Where a cable leaves an immersed outdoor box, this piece keeps water out between the jacket, 5.7 ± 0.2 mm across, and a concentric 8.5 mm hole in a wall 3.95 mm thick. Taking the wall's inner face as datum, a space 9.8 mm across reaches 1.5 mm inward to a cable clamp that bears all the pull; the piece is slid along the cable from outside, pushed home and must stay there, flush with the wall or below it. Silicone potting later cures against its inner end, the range is −40 to 65 °C, and eight go into each of 20,000 boxes a year.

The seal has only to fill a ring-shaped gap of 1.4 mm and stay put. Two narrow bands, 9 mm across over a 5.3 mm bore, give 1.85 mm of rubber, squeezed by 24%. A thick or thin cable moves that between 30 and 19%. The waist between them is 7 mm, so the rubber has room to bulge and the seal can still be pushed in.

A 9.4 mm barb on the inner end tapers to 8.1 mm to enter the hole, then opens out behind the wall, where the clamp keeps it from travelling further. The bore flares at that end to slide over the jacket.

The material is EPDM for weather and cold, peroxide cured because sulphur would stop the silicone setting. It is compression moulded with the parting line at the barb, which keeps flash off the sealing bands.

The model, in OpenSCAD:

```openscad
// Lead seal.

$fn = 96;

LEAD = 5.7;
SEAT = 8.5;
SEAL = 9;
SEAL_WAIST = 7;
SEAL_BORE = 5.3;
SEAL_L = 4;
BAND_W = 1.15;
BAND_ZS = [1.2, 3];
BARB = 9.4;
BARB_L = 1.2;

eps = 0.01;

// Profile of one band, its base on the y axis and its flanks at 75 degrees
module band() {
    h = (SEAL - SEAL_WAIST) / 2;
    top_w = BAND_W - 2 * h / tan(75);
    polygon([
        [-eps, -BAND_W / 2], [0, -BAND_W / 2], [h, -top_w / 2],
        [h, top_w / 2], [0, BAND_W / 2], [-eps, BAND_W / 2]
    ]);
}

module seal() {
    rotate_extrude() {
        polygon([
            [SEAL_BORE / 2, -0.3], [LEAD / 2 + 0.3, -BARB_L],
            [SEAT / 2 - 0.2, -BARB_L], [BARB / 2, -0.3], [BARB / 2, 0],
            [SEAL_WAIST / 2, 0], [SEAL_WAIST / 2, SEAL_L], [SEAL_BORE / 2, SEAL_L]
        ]);
        for (z = BAND_ZS)  // bands, with room to bulge between them
            translate([SEAL_WAIST / 2, z]) band();
    }
}

seal();
```
